- The left half of a helicopter's nose cover. It meets the right half in the machine's middle plane and is bonded to it.
- Positions in mm: y forward of the mast, z above ground.
- Posts, their length made to suit, at y/z −138/419, 116/419 and 318/345; M4 screws in 8 mm rubber grommets.
- To cover: side plate, 44 from the middle, to y 488; servo, 73.5 out, y 28–68, z 412–432; fuel tank to z 459, y 138–314, and its filler cap, reached through the mast opening, to z 512, y 101–128; batteries to z 405 as far as y 474, and to z 366 as far as y 509.
- Hot exhaust pipe, up to 95 out: z 301 at y 185, rising to z 365 at y −165. Keep clear.
- Above: flybar, a 5 mm bar hinged at z 578, with paddles 265–365 from the mast, dipping 15° and twisting 25°.
- Downwash about 80 Pa; sun and spray.
- 200 a year.

Splitting the cover in its middle plane gives each half one open side, so it lifts off a simple raised tool. I vacuum form it from ABS with a nominal 1.5 mm wall and 3° of draft, then trim it on a router and paint it. At 200 a year one tool soon saves the hand work of laminating.

The skin bulges to about 107 mm from the middle, past the servo, and narrows to a nose at y 565, ahead of the side plate. Its crown falls away forward, because the flybar dips there. By my estimate the paddles pass 8 mm above it, and the bar itself only 5 mm: at y 148 its underside dips to 578 − 148 × tan 15° − 2.6 = 536, over a crown at 531.

The trimmed edge runs from the mast opening round the tail and along the flank to the chin. It stays some 30 mm above the exhaust pipe. Three 8 mm holes take the grommets, so the shell hangs in rubber. The curvature keeps the thin sheet stiff; 80 Pa loads it very little.

The model, in CadQuery:

```python
"""Left canopy."""

import math
import cadquery as cq

CANOPY_ROWS = [(-195, 330, 498, 56, 422), (-90, 300, 521, 86, 405), (20, 275, 539, 101, 392), (130, 262, 534, 107, 385), (250, 258, 486, 105, 370),
               (350, 260, 458, 94, 355), (450, 272, 425, 72, 343), (520, 292, 385, 46, 336), (552, 311, 358, 24, 334), (565, 326, 341, 7, 333)]
CANOPY_WALL, CANOPY_DRAFT, CANOPY_SEAM = 1.5, 3, 0.16
CANOPY_EDGE = [(104, 560, 0), (84, 512, 60), (-20, 468, 200), (-176, 455, 14), (-172, 396, 24), (-20, 378, 300), (130, 338, 200), (232, 326, 24), (262, 240, 0)]
CANOPY_POSTS = {"Rear": (-138, 419), "Middle": (116, 419), "Front": (318, 345)}


def outline(corners, radius=0):
    """A polygon with rounded corners: (x, y), or (x, y, its own radius)."""
    points = [c[:2] for c in corners]
    sketch = cq.Sketch().polygon([*points, points[0]])
    for x, y, *own in corners:
        if r := own[0] if own else radius:
            sketch = sketch.vertices(cq.selectors.NearestToPointSelector((x, y, 0))).fillet(r).reset()
    return sketch


def canopy_rows(count=26):
    """The canopy's rows at steps that shorten toward the nose, on curves that pass through the given ones and never overshoot them."""
    rows = CANOPY_ROWS
    steps = [math.hypot(b[0] - a[0], max(abs(v - u) for u, v in zip(a[1:4], b[1:4]))) for a, b in zip(rows, rows[1:])]
    rates = [[(v - u) / h for u, v in zip(a, b)] for a, b, h in zip(rows, rows[1:], steps)]
    slopes = [rates[0], *([2 * p * q / (p + q) if p * q > 0 else 0 for p, q in zip(a, b)] for a, b in zip(rates, rates[1:])), rates[-1]]
    out = []
    for i in range(count):
        s, k = math.sin(i / (count - 1) * 1.2) / math.sin(1.2) * sum(steps), 0
        while k < len(steps) - 1 and s > steps[k]:
            s, k = s - steps[k], k + 1
        t, h = s / steps[k], steps[k]
        out.append([(1 + 2 * t) * (1 - t) ** 2 * a + t * (1 - t) ** 2 * h * p + t * t * (3 - 2 * t) * b + t * t * (t - 1) * h * q for a, b, p, q in zip(rows[k], rows[k + 1], slopes[k], slopes[k + 1])])
    return out


def canopy_body(wall, skirt):
    """The right half of the canopy as a solid, `wall` inside its skin, with a drafted skirt that reaches past the seam."""
    rows, wires, lean = canopy_rows(), [], math.tan(math.radians(CANOPY_DRAFT))
    for k, (y, keel, crown, half, widest) in enumerate(rows):
        a, b = rows[max(k - 1, 0)], rows[min(k + 1, len(rows) - 1)]
        slope = lambda i: abs(b[i] - a[i]) / (b[0] - a[0])
        inset = lambda i: wall * (math.hypot(1, slope(i)) - (slope(i) if k == len(rows) - 1 else 0))
        keel, crown, half = keel + inset(1), crown - inset(2), half - inset(3)
        y += -wall if k in (0, len(rows) - 1) else 0
        points = [(-skirt, keel - lean * skirt)]
        for angle in range(-90, 91, 15):
            power, reach = (2.5, keel - widest) if angle < 0 else (2, crown - widest)
            across = abs(math.cos(math.radians(angle))) ** (2 / power) if abs(angle) < 90 else 0
            points.append((half * across, widest + (reach - math.copysign(lean * half * across, reach)) * abs(math.sin(math.radians(angle))) ** (2 / power)))
        points.append((-skirt, crown + lean * skirt))
        spots = [cq.Vector(x, y, z) for x, z in points]
        ways = [cq.Vector(1, 0, lean), cq.Vector(-1, 0, lean)]
        wires.append(cq.Wire.assembleEdges([
            cq.Edge.makeLine(spots[0], spots[1]),
            cq.Edge.makeSpline(spots[1:-1], tangents=ways),
            cq.Edge.makeLine(spots[-2], spots[-1]),
            cq.Edge.makeLine(spots[-1], spots[0]),
        ]))
    return cq.Workplane(obj=cq.Solid.makeLoft(wires))


def canopy_plan():
    """What is kept of the formed half, seen from the side."""
    return outline([*CANOPY_EDGE, (600, CANOPY_EDGE[-1][1]), (600, CANOPY_EDGE[0][1])])


def make_right_canopy():
    kept = cq.Workplane("YZ", origin=(CANOPY_SEAM / 2, 0, 0)).placeSketch(canopy_plan()).extrude(130 - CANOPY_SEAM / 2)
    posts = cq.Workplane("YZ").pushPoints(list(CANOPY_POSTS.values())).circle(8 / 2).extrude(130)
    return canopy_body(0, 6).cut(canopy_body(CANOPY_WALL, 12)).intersect(kept).cut(posts)


result = make_right_canopy().mirror("YZ")
```
